- Joins a cylinder's rod to a guided plate, yet lets the two axes differ by up to 0.75 mm.
- Datum: the plate's back. A housing on it has a pocket 17.5 mm across and 5.9 mm deep, then a 12.7 mm hole through its 3.6 mm floor.
- Two plastic washers, 17 × 12 × 0.8 mm, lie in the pocket, one on each side of whatever the nut has there. Total end play: 0.3 mm.
- Rod: 1/4-28 thread, ending in a plain point 5 mm across and 3.5 mm long. The point must seat 4.8 mm from the datum.
- A 1/4-28 jam nut locks from behind, so the nut has to be held with a spanner outside the housing.
- 236 N pushing; up to 1.1 kN pulling in misuse.
- Yearly need: 1,200.

The pocket and washers call for a flange with a stem behind it. Both are round, so the nut is turned and tapped from free-cutting steel and zinc plated.

The flange is 4 mm thick, which with two 0.8 mm washers leaves 0.3 mm in the 5.9 mm pocket. At 16 mm across it can move 0.75 mm any way. In the worst pull its flat face, 15.4 mm across, presses the rear washer round the 12.7 mm hole at about 1,100 / 60 = 18 MPa. That is high for plastic and acceptable only as misuse.

The stem is 11 mm across, so it clears the hole by 0.85 mm, more than the flange can move. It is 11 mm long. Its blind hole is just as deep, so the rod's point seats against the solid flange. Flats for a 3/8 in spanner cover the last 6 mm, outside the housing.

CAD program (CadQuery, mm):

```python
"""Floating nut. Origin: the flange's front face."""

import cadquery as cq

INCH = 25.4
EDGE = 0.3  # broken edges
UNF_QUARTER_D, UNF_QUARTER_DRILL = INCH / 4, 5.5  # 1/4-28 UNF
FLANGE_D, FLANGE_T = 16, 4
STEM_D, STEM_L, STEM_FLATS, STEM_FLAT_L = 11, 11, 3 / 8 * INCH, 6
STEM_THREAD_L, STEM_DRILL_L = 9.5, 11  # the rod's point seats on the hole's flat floor

length = FLANGE_T + STEM_L
nut = (
    cq.Workplane("XY")
    .circle(FLANGE_D / 2)
    .extrude(FLANGE_T)
    .edges("%CIRCLE")
    .chamfer(EDGE)
    .faces(">Z")
    .workplane()
    .circle(STEM_D / 2)
    .extrude(STEM_L)
    .faces(">Z")
    .edges()
    .chamfer(EDGE)
    .faces(">Z")
    .workplane()
    .cboreHole(UNF_QUARTER_DRILL, UNF_QUARTER_D, STEM_THREAD_L, STEM_DRILL_L)
)

# Flats for a 3/8 in spanner
flats = (
    cq.Workplane("XY")
    .workplane(offset=length)
    .rarray(STEM_FLATS + STEM_D, 1, 2, 1)
    .rect(STEM_D, 2 * STEM_D)
    .extrude(-STEM_FLAT_L)
)

result = nut.cut(flats)
```
